All lines from a machine's control cabinet end at one panel on the back of a column, 900 mm above the floor. The column has an opening 300 mm wide and 400 high. Round it are six M6 threads: 166 mm either side of the middle, at 210 mm pitch in height.

The panel takes three size 24B sockets (cut-out 35 x 112 mm, four M4 screws on 32 x 130 mm, body 43 mm wide). It also takes six bulkhead hose unions: two M14 x 1, two M16 x 1, one M20 x 1 and one M12 x 1, with nuts up to 30 mm across flats. Some carry water, and two of the sockets carry the motors' power at 380 V.

An automatic oiler hangs on it too: 160 mm wide, 195 high, about 3 kg when full, on two M5 screws 140 mm apart and 10 mm below its top, with a hose and a cable going inside behind it, 30 mm below the screws. Heavy plugs are pulled off by hand. 40 a year.

Water and power share this panel, so the layout comes first: the three sockets stand in a row at the top, at 80 mm pitch, and every union sits lower. A dripping hose can't run onto a plug. The pitch leaves 37 mm between socket bodies for fingers.

The unions form one column at the left edge of the opening, 36 mm apart, which lets the 30 mm nut turn beside its neighbours. Each hole is 0.5 mm over its thread. The oiler fills the lower right, with a 40 mm hole behind it for its hose and cable.

The plate is 360 x 460 mm, so it overlaps the opening by 30 mm all round. I laser cut it from 5 mm S235. That is stiff enough for a pulled plug and gives M4 seven full threads, so the sockets and the oiler screw into tapped holes and only the unions need nuts behind. It is powder coated. That coat insulates, so without an earth wire of its own a loose core in a socket could make the panel live. An M6 thread 60 mm left of the middle and 100 mm below it takes a 6 mm² wire to the machine's earth. The thread, and a 20 mm circle round it on the back, are masked from the powder and stay bare.

CAD program (build123d, mm):

```python
"""Connector panel."""

from build123d import *

FREE = {3: 3.4, 4: 4.5, 5: 5.5, 6: 6.6, 8: 9, 10: 11, 12: 13.5, 16: 17.5, 20: 22}


def grid(xs, ys):
    return [(x, y) for x in xs for y in ys]


def corners(x, y, centres=((0, 0),)):
    return [(cx + u, cy + v) for cx, cy in centres for u, v in grid((-x, x), (-y, y))]


def row(pitch, count):
    return [pitch * (k - (count - 1) / 2) for k in range(count)]


SERVICE_PANEL = (360, 460)
SERVICE_T = 5
SERVICE_SCREWS = grid((-166, 166), row(210, 3))
SOCKETS = grid(row(80, 3), (110,))
SOCKET_CUT = (35, 112)
SOCKET_SCREWS = corners(16, 65)
UNIONS = grid((-110,), [5 - 36 * k for k in range(6)])
UNION_HOSES = (6, 8, 8, 6, 10, 4)
UNION_THREAD = {4: 12, 6: 14, 8: 16, 10: 20}  # by hose; the pitch is 1
OILER_AT, OILER_SCREWS, OILER_WAY = (50, -85), [(-70, 85), (70, 85)], (0, 55)
EARTH_SCREW = (-60, -100)  # M6; a 20 circle round it stays bare on the back
CUT = Mode.SUBTRACT
HIGH = (Align.CENTER, Align.CENTER, Align.MAX)


def top(z):
    return Plane.XY.offset(z)


def shifted(points, dx=0, dy=0):
    return [(x + dx, y + dy) for x, y in points]


def pierce(points, d):
    with Locations(*points):
        Circle(d / 2, mode=CUT)


def bore(face, d, depth, points=((0, 0),)):
    with Locations(*[face.location * Pos(x, y) for x, y in points]):
        Cylinder(d / 2, depth, align=HIGH, mode=CUT)


def make_service_panel():
    with BuildPart() as panel:
        with BuildSketch():
            RectangleRounded(*SERVICE_PANEL, 10)
            pierce(SERVICE_SCREWS, FREE[6])
        extrude(amount=SERVICE_T)
    return panel.part


with BuildPart() as panel:
    add(make_service_panel())
    with BuildSketch():
        with Locations(*SOCKETS):
            RectangleRounded(*SOCKET_CUT, 3)  # cut-out of a size 24B bulkhead housing
    extrude(amount=SERVICE_T, mode=CUT)
    for at in SOCKETS:
        bore(top(SERVICE_T), 4, SERVICE_T, shifted(SOCKET_SCREWS, *at))
    for at, hose in zip(UNIONS, UNION_HOSES):
        bore(top(SERVICE_T), UNION_THREAD[hose] + 0.5, SERVICE_T, [at])
    bore(top(SERVICE_T), 5, SERVICE_T, shifted(OILER_SCREWS, *OILER_AT))
    bore(top(SERVICE_T), 40, SERVICE_T, shifted([OILER_WAY], *OILER_AT))
    bore(top(SERVICE_T), 6, SERVICE_T, [EARTH_SCREW])

result = panel.part
```
